A cam lever clamps a carriage to a slotted bar, and this part is the tie between lever and nut. All positions run outward from the bar's inner face.

The bar is 4 thick, its slot 10 wide. Behind it lies a shoe with a 6.4 hole, and in the shoe a captive thin M6 nut, from -2.4 to -5.4; a moving plate passes at -7.3. Outside, a block has a hexagonal hole, 8.35 across flats, from 4.5 to 10.6. Then come disc springs (bore 8.2) and a washer (bore 8.4), up to 14.6. The lever's 4 mm cross pin lies at 23.6, in a fork 8.8 wide with 7.2 mm of room beyond the pin's axis.

The pull is 240 to 410 N. The clamp is set once at assembly, to within 0.25 mm, and neither lever nor use may shift it. Sweat reaches it. Annual need: 6,000.

The part must be adjustable once and then stay put. Its M6 end screws into the nut, and a hexagon 8 across flats drives it. When the block goes on, its hole locks that hexagon. The cross hole must line up with the lever, so the setting moves in half turns of 0.5 mm, which keeps it within 0.25.

It is turned from stainless 303 hexagon bar: the hexagon is the bar itself, and the steel resists sweat and cuts freely.

The hexagon runs from 2.5 to 9.5. Its corners, 9.2 across, pass the bar's slot. Outside it, the shank is 7.8, to clear springs and washer, and ends 4.5 past the pin. The threaded end reaches -6, which is 0.6 past the nut and 1.3 short of the plate.

The weakest section is at the 4.1 mm cross hole: 410 N over about 17 mm² is 24 MPa.

CAD program (FreeCAD, mm):

```python
"""Clamp stud. Its hexagon drives it into the shoe's nut, which sets the clamp; the block then goes over the hexagon and locks the setting.

Its origin is the middle of the cross hole, 23.6 outward from the bar's inner face, and z points outward. Names that end in _W count from a plane 90 inside that face."""

import math
import FreeCAD as App
import Part
from FreeCAD import Vector

PIN_D = 8
CROSS_PIN_D = 4
PIN_TIP = 4.5
BAR_T = 4
BAR_HIGH_W = 90
BLOCK_SEAT = 9
CLAMP_CAM_SHUT = 9
CLAMP_WASHER_T = 1.6
CLAMP_LEVER_W = BAR_HIGH_W + BAR_T + BLOCK_SEAT + CLAMP_WASHER_T + CLAMP_CAM_SHUT
STUD_END_W = 84
STUD_THREAD_D = 6
STUD_HEX, STUD_HEX_W, STUD_EYE_D = 8, (92.5, 99.5), 7.8


def hexagon(flats, z):
    radius = flats / 2 / math.cos(math.radians(30))
    angles = [math.radians(60 * i) for i in range(6)]
    points = [Vector(radius * math.cos(a), radius * math.sin(a), z) for a in angles]
    return Part.Face(Part.makePolygon(points + points[:1]))


def eye_stud(diameter, tail, flats, hexagon_at):
    """A stud with the lever's cross hole at its origin. tail: the corners of its other end. A hexagon keys it, so that the lever can't turn it."""
    r = diameter / 2
    profile = [(0, PIN_TIP), (r - 1, PIN_TIP), (r, PIN_TIP - 1), *tail, (0, tail[-1][1])]
    points = [Vector(x, 0, z) for x, z in profile]
    stud = Part.Face(Part.makePolygon(points + points[:1])).revolve(Vector(0, 0, 0), Vector(0, 0, 1), 360)
    start, end = hexagon_at
    key = hexagon(flats, start).extrude(Vector(0, 0, end - start))
    hole = Part.makeCylinder((CROSS_PIN_D + 0.1) / 2, 2 * PIN_D, Vector(-PIN_D, 0, 0), Vector(1, 0, 0))
    return stud.fuse(key).removeSplitter().cut(hole)


(shoulder, neck), end, r = (w - CLAMP_LEVER_W for w in STUD_HEX_W), STUD_END_W - CLAMP_LEVER_W, STUD_THREAD_D / 2

result = eye_stud(STUD_EYE_D, [(STUD_EYE_D / 2, neck), (r, neck), (r, end + 0.6), (r - 0.6, end)], STUD_HEX, (shoulder, neck))
Part.show(result)
```
